This piece carries the screw of a bench book press over the bed and guides the platen. Datum: bed level on the screw's axis.

- **Base:** iron pedestals at z = 0 reach x = ±183 and y = ±38. M12 bolts rise 19.5 mm above them at x = ±151.
- **Nut:** bronze, 32.06 mm across, pressed in from below; lower face at z = 119, upper at z = 164. A 24 mm spindle passes through.
- **Platen:** 244 mm wide in x, its face rising from 0 to 85. Lugs 8 mm high and 32 mm wide reach x = ±128; each has a notch 15 mm wide, with R3.5 corners, whose bottom is at x = ±122. Screw heads above the platen reach z = 122.5.
- **Wheel:** its hub comes down to z = 218; leave 25 mm for fingers.

Thrust is 8 kN upward on the nut with 21 N m, and 48 N on each guide. All of it doubles in a hard pull. Make 1,000 a year, for indoor use.

The crown bends as a beam between the bolts: 8,000 x 302 / 4 = 604 N m. An arch of I section puts the metal in its flanges. In grey iron it is sand cast on its side, parted along the 10 mm web, so the flanges taper outward to draw from the mould.

The crown is 58 mm deep. Through the bore its modulus is about 13,400 mm³, so it sees 45 MPa, and 90 MPa in a hard pull. A 32 mm seat ends in a shoulder at z = 164, with a 26 mm hole above. The thrust goes into that shoulder, not into the press fit.

The opening is 261 mm wide and 127 mm high, clear of lugs and screw heads. A 12 mm rib inside each leg runs in the platen's notch, with 1.5 mm between the flats. Soles, ribs, seat and M12 threads are cut in one set-up, so they stay true to each other. A boss above each foot gives the thread its metal. The crown's collar ends at z = 192.

The part in FreeCAD (millimetres):

```python
"""Yoke."""

import math

import FreeCAD as App
import Part
from FreeCAD import Vector

DRAFT, STOCK, CORNER_R, BLEND_R, EDGE_R = 2, 2.5, 3, 2, 1.5
TAP_DRILL = {5: 4.2, 10: 8.5, 12: 10.2}
BOLT_X = 151
BOLT_D = 12
YOKE_L, YOKE_H, YOKE_R, YOKE_W = 344, 185, 80, 52
ARCH_L, ARCH_H, ARCH_R = 261, 127, 35
FLANGE_T, FLANGE_SLOPE, WEB_T, WEB_R = 4, 6, 10, 8
FOOT_L, FOOT_W, FOOT_H = 49, 63, 10
CROWN_D = 51.5  # the collar stays within the flanges, which the vises grip
COLLAR_H, CROWN_HOLE = 7, 26
LEG_BOSS_D, LEG_BOSS_H, LEG_BOSS_R = 27, 41, 12
LEG_THREAD, LEG_DRILL = 23, 29
GUIDE_W = 12
GUIDE_H = 95
GUIDE_X = 123.5
NUT_D = 32
NUT_L = 45
NUT_PROUD = 8
NUT_SEAT = ARCH_H - NUT_PROUD + NUT_L
BOLTS = [Vector(-BOLT_X, 0, 0), Vector(BOLT_X, 0, 0)]


def outline(y, x, top, radius, bottom):
    """A side view with straight legs and two rounded upper corners."""
    k = radius * (1 - math.sqrt(0.5))
    a, b = Vector(-x, y, bottom), Vector(-x, y, top - radius)
    c, d = Vector(radius - x, y, top), Vector(x - radius, y, top)
    e, f = Vector(x, y, top - radius), Vector(x, y, bottom)
    segments = [
        Part.LineSegment(a, b),
        Part.Arc(b, Vector(k - x, y, top - k), c),
        Part.LineSegment(c, d),
        Part.Arc(d, Vector(x - k, y, top - k), e),
        Part.LineSegment(e, f),
        Part.LineSegment(f, a),
    ]
    return Part.Wire([s.toShape() for s in segments])


def arch(inset, bottom, y0, y1, angle):
    """The yoke's side view, drawn in by inset from both flanges; its sides lean in from y0 to y1."""
    lean = abs(y1 - y0) * math.tan(math.radians(angle))
    # the opening is widest at y1
    grow = inset + lean
    outer = Part.makeLoft(
        [
            outline(y0, YOKE_L / 2 - inset, YOKE_H - inset, YOKE_R - inset, bottom),
            outline(y1, YOKE_L / 2 - grow, YOKE_H - grow, YOKE_R - grow, bottom + lean),
        ],
        True,
        True,
    )
    opening = Part.makeLoft(
        [
            outline(y0, ARCH_L / 2 + inset, ARCH_H + inset, ARCH_R + inset, bottom - FOOT_H),
            outline(y1, ARCH_L / 2 + grow, ARCH_H + grow, ARCH_R + grow, bottom - FOOT_H),
        ],
        True,
        True,
    )
    return outer.cut(opening)


def drafted_block(x, z, length, height, depth):
    """A block that stands on the XZ plane and narrows towards -Y."""
    lean = depth * math.tan(math.radians(DRAFT))
    return Part.makeWedge(
        x + lean, -depth, z + lean, z, x,
        x + length - lean, 0, z + height - lean, z + height, x + length,
    )


def fillet(shape, radius, chosen):
    """Round the edges for which chosen is true."""
    return shape.makeFillet(radius, [e for e in shape.Edges if chosen(e)])


def around_crown(edge):
    """Edges where the crown's boss meets the recess."""
    c = edge.CenterOfMass
    return abs(c.x) < CROWN_D / 2 and c.y > -CROWN_D / 2


def around_leg_boss(edge):
    """Edges where a leg's boss meets the recess, without the one below its dome."""
    c = edge.CenterOfMass
    return (
        math.hypot(abs(c.x) - BOLT_X, c.y) < LEG_BOSS_D / 2 + 0.01
        and c.z < LEG_BOSS_H
        and abs(c.z - (LEG_BOSS_H - LEG_BOSS_R)) > 0.01
    )


def around_guide(edge):
    """Edges where a guide meets the inside of the arch."""
    c = edge.CenterOfMass
    return abs(abs(c.x) - ARCH_L / 2) < 1 and -GUIDE_W / 2 - 0.1 < c.y < -0.1


def above_foot(edge):
    """Edges where a leg stands on its foot."""
    c = edge.CenterOfMass
    return (
        BOLT_X - 1 < abs(c.x) < YOKE_L / 2
        and -YOKE_W / 2 - 0.1 < c.y < -0.1
        and FOOT_H - 2 < c.z < FOOT_H + 0.1
    )


def outer_edge(edge):
    """Edges of the flanges and of the feet's ends."""
    c = edge.CenterOfMass
    flange = abs(c.y + YOKE_W / 2) < 0.1 and c.z > LEG_BOSS_H
    return flange or c.y < -FOOT_W / 2 + 0.01


def yoke_casting():
    """An arch of I section with feet, guides and bosses; one side of the web is mirrored."""
    leg_bosses = [
        fillet(
            Part.makeCylinder(LEG_BOSS_D / 2, LEG_BOSS_H, p),
            LEG_BOSS_R,
            lambda e: e.CenterOfMass.z > LEG_BOSS_H - 0.01,
        )
        for p in BOLTS
    ]

    recess = arch(FLANGE_T, FOOT_H + BLEND_R, -FOOT_W / 2, -WEB_T / 2, FLANGE_SLOPE)
    recess = fillet(recess, WEB_R, lambda e: e.CenterOfMass.y > -WEB_T / 2 - 0.01)
    recess = recess.cut(Part.makeCylinder(CROWN_D / 2, YOKE_H))
    recess = fillet(recess, CORNER_R, around_crown)
    for boss in leg_bosses:
        recess = recess.cut(boss)
    recess = fillet(recess, CORNER_R, around_leg_boss)

    foot = drafted_block(ARCH_L / 2, -STOCK - 1, FOOT_L, FOOT_H + STOCK + 1, FOOT_W / 2)
    guide = drafted_block(
        GUIDE_X - STOCK,
        CORNER_R,
        ARCH_L / 2 + FLANGE_T - GUIDE_X + STOCK,
        GUIDE_H - CORNER_R,
        GUIDE_W / 2,
    )
    guide = fillet(guide, EDGE_R, lambda e: e.CenterOfMass.y < -GUIDE_W / 2 + 0.01)

    yoke = arch(0, -STOCK, 0, -YOKE_W / 2, DRAFT)
    yoke = yoke.fuse(guide).fuse(guide.mirror(Vector(), Vector(1, 0, 0))).removeSplitter()
    yoke = fillet(yoke, BLEND_R, around_guide)
    yoke = yoke.fuse(foot).fuse(foot.mirror(Vector(), Vector(1, 0, 0))).removeSplitter()
    yoke = fillet(yoke, BLEND_R, above_foot)
    yoke = fillet(yoke, EDGE_R, outer_edge)
    yoke = yoke.cut(recess)
    yoke = yoke.fuse(yoke.mirror(Vector(), Vector(0, 1, 0)))

    low, top = YOKE_H - FLANGE_T, YOKE_H + COLLAR_H
    profile = Part.makePolygon(
        [
            Vector(0, 0, low),
            Vector(CROWN_D / 2, 0, low),
            Vector(CROWN_D / 2, 0, top - 1),
            Vector(0, 0, top + 1),
            Vector(0, 0, low),
        ]
    )
    collar = Part.Face(profile).revolve(Vector(), Vector(0, 0, 1), 360)
    collar = fillet(collar, BLEND_R, lambda e: e.Length > 2 * CROWN_D and e.CenterOfMass.z > YOKE_H)
    return yoke.fuse(collar)


below = Part.makeBox(2 * YOKE_L, 2 * FOOT_W, FOOT_H, Vector(-YOKE_L, -FOOT_W, -FOOT_H))

cuts = [
    below,
    Part.makeBox(2 * GUIDE_X, YOKE_W, GUIDE_H + 1, Vector(-GUIDE_X, -YOKE_W / 2, 0)),
    Part.makeCylinder(CROWN_HOLE / 2, YOKE_H + 2 * COLLAR_H),
    Part.makeCylinder(NUT_D / 2, NUT_SEAT),
]
cuts += [Part.makeCylinder(BOLT_D / 2, LEG_THREAD, p) for p in BOLTS]
cuts += [Part.makeCylinder(TAP_DRILL[BOLT_D] / 2, LEG_DRILL, p) for p in BOLTS]

result = yoke_casting()
for tool in cuts:
    result = result.cut(tool)

Part.show(result)
```
